- Sets the spring load of a relief valve, by hand, with a hexagon key from outside.
- Datum: the inner end of the housing's thread; plus is outward.
- Housing: M12 × 1 from 0 to 8; inside it a 14.7 mm bore.
- Follower: flat back that this part pushes from −2 (lowest setting) to −9.3 (highest). It should not be turned along.
- Locknut: M12 × 1, 6 mm thick, against the housing at 8; needs thread at every setting.
- Axial load up to 500 N.
- It must be impossible to unscrew from outside.
- Greased inside; air and oil splashes outside. 1,500 a year.

A captive screw has to go in from inside, so the inner end carries a 13 mm collar that cannot follow the 12 mm thread out. It meets the end of the bore at the lowest setting. The screw is turned from free-cutting steel, the socket broached, and the part zinc plated.

Beyond the collar a 5 mm pad touches the follower. At 500 N and friction of 0.15 on a mean radius of 1.7 mm, it drags with only 0.13 Nm, so the follower tends to stay still.

A 2 mm relief behind the collar lets the threading tool run out. The thread is long enough that, fully in, its end still stands 0.5 mm beyond the locknut. A plain 10 mm tip follows, over which the nut slides on.

The tip holds a socket for a 5 mm key, 5 mm deep, with 1.5 mm below it for the broach's chips.

CAD program (FreeCAD, mm):

```python
"""Adjuster, 1.3 turns in from its lowest setting. The brief's datum is at z = 42.5 (BORE_END); plus z is outward."""

import FreeCAD as App
import Part
from FreeCAD import Vector
from math import cos, radians, sin, tan

POINT = 140
BARREL_EDGE = 0.8
FINE = 1  # pitch of the adjuster's thread
BORE_END = 42.5
SOCKET_DEPTH, CHIP_ROOM = 5, 1.5  # hexagon sockets
SOCKET_PLAY, SOCKET_PILOT, SOCKET_SINK = 0.08, 0.2, 1.2  # flats, drill and countersink, over the key's size
RELIEF_W = 2
SCREW_D = 12
THREAD_END = 63
TIP_D = 10
TIP_END = 70
ADJUSTER_KEY = 5
TURNS_OUT = 1.3
COLLAR_D, COLLAR_T, PAD_D, PAD_T = 13, 1.5, 5, 0.5  # its room is greased, and breathes through the thread
COLLAR_TO = BORE_END - TURNS_OUT * FINE
PAD_Z = COLLAR_TO - COLLAR_T - PAD_T


def point_length(d, point=POINT):
    return d / 2 / tan(radians(point / 2))


def turned(profile):
    """Revolves an outline of (diameter, z), closed along the z axis."""
    ends = [(0, profile[-1][1]), (0, profile[0][1])]
    outline = dict.fromkeys([(d / 2, z) for d, z in profile] + ends)
    points = [Vector(x, 0, z) for x, z in outline]
    section = Part.Face(Part.makePolygon(points + points[:1]))
    return section.revolve(Vector(0, 0, 0), Vector(0, 0, 1), 360)


def drilled(d, depth, sink=None):
    """Outline of a drilled hole, down from z = 0."""
    mouth = [(sink, 0), (d, (d - sink) / 2)] if sink else [(d, 0)]
    return mouth + [(d, -depth), (0, -depth - point_length(d))]


def socket(key):
    """Room for a hexagon key, down from z = 0."""
    room = turned(drilled(key + SOCKET_PILOT, SOCKET_DEPTH + CHIP_ROOM, key + SOCKET_SINK))
    r = (key + SOCKET_PLAY) / 2 / cos(radians(30))  # to the corners
    corners = [Vector(r * cos(radians(a)), r * sin(radians(a)), 0) for a in range(0, 360, 60)]
    hexagon = Part.Face(Part.makePolygon(corners + corners[:1]))
    return room.fuse(hexagon.extrude(Vector(0, 0, -SOCKET_DEPTH))).removeSplitter()


root = SCREW_D - 1.5 * FINE
adjuster = turned([
    (PAD_D, PAD_Z), (COLLAR_D, PAD_Z + PAD_T), (COLLAR_D, COLLAR_TO), (root, COLLAR_TO),
    (root, COLLAR_TO + RELIEF_W), (SCREW_D, COLLAR_TO + RELIEF_W), (SCREW_D, THREAD_END - 0.75 * FINE),
    (root, THREAD_END), (TIP_D, THREAD_END), (TIP_D, TIP_END - BARREL_EDGE),
    (TIP_D - 2 * BARREL_EDGE, TIP_END)])
adjuster = adjuster.cut(socket(ADJUSTER_KEY).translated(Vector(0, 0, TIP_END)))

result = adjuster.removeSplitter()
Part.show(result)
```
